- Sealed box on a crawler's lift. It holds the lamp driver board and carries lamp ring and camera in front.
- Datum: middle plane, lamp ring's rear face, height of the lift's upper pins. Sizes in mm, back and up.
- Lamp ring: M6 threads 24 and 4 mm dowels 13 to each side, cable in the middle, all 23 up.
- Lift's side plates: on both flanks, 100 apart. M4 holes 9 and 198 back, 17 and 27 up; also 65 and 95 back, 17 up, with a 4 mm dowel midway.
- Board: 48 x 90, holes 28 x 52, its middle 68.5 back. With the lift folded, its Hall sensor lies over a magnet in the lift's slider.
- Cable from behind: M12 x 1.5 gland.
- Room: folded links reach 9.5 up; lid's top at most 39 up; a cowl starts 210 back.
- 0.83 bar of gas inside, or 1 bar of water outside if the gas is lost.
- 240 a year.

Plates, ring and lid all need true faces and threads, so I mill one open tray from 6061-T6 plate: 100 x 207 x 24 mm, with its underside 1.5 mm above the folded links.

The room inside is 80 x 179 mm. Its floor is 3 mm; with the gas lost, 1 bar gives about 0.5 x 0.1 x 80² / 3² = 36 MPa. The side walls are 10 mm, enough for blind M4 threads beside the room and for the lid's cord groove and M3 threads on top. Gas lifts the lid with about 1,300 N, or 160 N for each of eight screws.

The lamp ring's screws go in from inside the room. I therefore put two M12 x 1.5 holes in the rear wall, in line with them, and the driver passes through. One hole then takes the cable's gland, the other a plug. Four posts lift the board 5 mm off the floor.

CAD program (CadQuery, mm):

```python
"""Upper housing. Its origin is the middle of its underside, 103.5 back and 11 up from the brief's datum; Y runs back and Z up.

The places of the deck's faces and port, the plates' and ears' screws and the board count from the crawler's own zero, 209 back and 213 below that datum.
"""

import math
import cadquery as cq

PITCH = {1.6: 0.35, 2: 0.4, 2.5: 0.45, 3: 0.5, 4: 0.7, 5: 0.8, 6: 1, 8: 1.25}  # ISO 261 coarse
CLEAR = {1.6: 1.8, 2: 2.4, 2.5: 2.9, 3: 3.4, 4: 4.5, 5: 5.5, 6: 6.6}  # ISO 273 medium
DRILL_POINT = 140
LEAD = 0.4  # lead-in chamfer of seats and spigots
LIGHT_GRIP = 0.01  # taken off the hole of a small m6 pin
DOWEL_D = 4
DOWEL_SEAT, DOWEL_HOLE = DOWEL_D - LIGHT_GRIP, DOWEL_D + 0.05
GROOVE_W = 2.8
GROOVE_DEEP = 1.5
DECK_W = 100
DECK_FRONT = -209
DECK_REAR = -2
DECK_BOTTOM = 224
DECK_TOP = 248
DECK_L, DECK_Y, DECK_PORT_Z = DECK_REAR - DECK_FRONT, (DECK_REAR + DECK_FRONT) / 2, 236
DECK_ROOM_W, DECK_ROOM_L, DECK_FLOOR = 80, 179, 3
LID_SCREWS = [(s * x, y) for s in (-1, 1) for x, y in ((34, -98.5), (46.4, -40), (46.4, 40), (34, 98.5))]
PLATE_SCREWS = [(y, z) for y in (-200, -11) for z in (230, 240)]
EAR_Y = -129
EAR_Z = 230
EAR_PITCH = 30
EAR_SCREWS = [(EAR_Y + s * EAR_PITCH / 2, EAR_Z) for s in (-1, 1)]
HIGH_GLAND_X, PORT_D = 24, 10
RING_SCREW_X, RING_DOWEL_X = (-HIGH_GLAND_X, HIGH_GLAND_X), (-13, 13)  # the driver comes through the holes of the gland and the plug
DRIVER_HOLES = (28, 52)
DRIVER_BOSS = 5
DRIVER_Y = -140.5  # folded, the board's Hall sensor lies over the slider's upper magnet


def rounded(width, length, radius, height):
    """A block on the XY plane with rounded upright edges."""
    return cq.Workplane("XY").rect(width, length).extrude(height).edges("|Z").fillet(radius)


def spun(points):
    """A half section (radius, height) turned about Z."""
    return cq.Workplane("XZ").polyline(points).close().revolve(360, (0, 0, 0), (0, 1, 0))


def point_length(d):
    return d / 2 / math.tan(math.radians(DRILL_POINT / 2))


def drilled(d, depth, lead=0, flat=False):
    """A hole with its mouth at the origin, running down Z."""
    mouth = [(d / 2 + lead, 0), (d / 2, -lead)] if lead else [(d / 2, 0)]
    return spun([(0, 0), *mouth, (d / 2, -depth), (0, -depth - (0 if flat else point_length(d)))])


def tapped(m, depth):
    """A blind thread; its core hole runs two pitches deeper."""
    core, full = m - PITCH[m], depth + 2 * PITCH[m]
    return spun([(0, 0), (m / 2, 0), (m / 2, -depth), (core / 2, -depth), (core / 2, -full), (0, -full - point_length(core))])


def placed(cutter, plane, spots):
    """The cutter at each spot of the plane."""
    tool = cutter.val()
    return cq.Workplane(plane).pushPoints(spots).eachpoint(lambda loc: tool.moved(loc), True)


def level(z):
    return cq.Plane((0, 0, z), (1, 0, 0), (0, 0, 1))


def flank(x, way=1):
    """A face across X that looks toward way; spots on it are (way * y, z)."""
    return cq.Plane((x, 0, 0), (0, way, 0), (way, 0, 0))


def end(y, way=-1):
    """A face across Y that looks toward way; spots on it are (-way * x, z)."""
    return cq.Plane((0, y, 0), (-way, 0, 0), (0, way, 0))


def seal_groove(width, length, radius, wide=GROOVE_W, deep=GROOVE_DEEP):
    """The groove for a cord that runs round a rounded rectangle."""
    outer, inner = (rounded(width + s * wide, length + s * wide, radius + s * wide / 2, deep) for s in (1, -1))
    return outer.cut(inner)


DECK_H = DECK_TOP - DECK_BOTTOM
DECK_SEAL = (DECK_ROOM_W + 5, DECK_ROOM_L + 5, 9)
DRIVER_POSTS = [
    (sx * DRIVER_HOLES[0] / 2, sy * DRIVER_HOLES[1] / 2 + DRIVER_Y - DECK_Y)
    for sx, sy in ((1, 1), (-1, 1), (-1, -1), (1, -1))
]

port, wall = DECK_PORT_Z - DECK_BOTTOM, (DECK_L - DECK_ROOM_L) / 2

housing = (
    cq.Workplane("XY")
    .rect(DECK_W, DECK_L)
    .extrude(DECK_H)
    .cut(rounded(DECK_ROOM_W, DECK_ROOM_L, 6.5, DECK_H).translate((0, 0, DECK_FLOOR)))
)

# posts for the board
posts = cq.Workplane(level(DECK_FLOOR)).pushPoints(DRIVER_POSTS).circle(3.7).extrude(DRIVER_BOSS)
housing = housing.union(posts)

housing = (
    housing
    .cut(placed(tapped(2.5, 5.2), level(DECK_FLOOR + DRIVER_BOSS), DRIVER_POSTS))
    .cut(seal_groove(*DECK_SEAL).translate((0, 0, DECK_H - GROOVE_DEEP)))
    .cut(placed(tapped(3, 6), level(DECK_H), LID_SCREWS))
    .cut(placed(drilled(PORT_D, wall, LEAD, flat=True), end(-DECK_L / 2), [(0, port)]))
    .cut(placed(drilled(CLEAR[6], wall, flat=True), end(-DECK_L / 2), [(x, port) for x in RING_SCREW_X]))
    .cut(placed(drilled(DOWEL_HOLE, 7.5, LEAD), end(-DECK_L / 2), [(x, port) for x in RING_DOWEL_X]))
    .cut(placed(drilled(12, wall, flat=True), end(DECK_L / 2, 1), [(x, port) for x in RING_SCREW_X]))  # M12 x 1.5
)

for way in (1, -1):
    for cutter, spots in (
        (tapped(4, 8.2), PLATE_SCREWS),
        (tapped(4, 6.2), EAR_SCREWS),
        (drilled(DOWEL_SEAT, 7.5, LEAD), [(EAR_Y, EAR_Z)]),
    ):
        places = [(way * (y - DECK_Y), z - DECK_BOTTOM) for y, z in spots]
        housing = housing.cut(placed(cutter, flank(way * DECK_W / 2, way), places))

result = housing
```
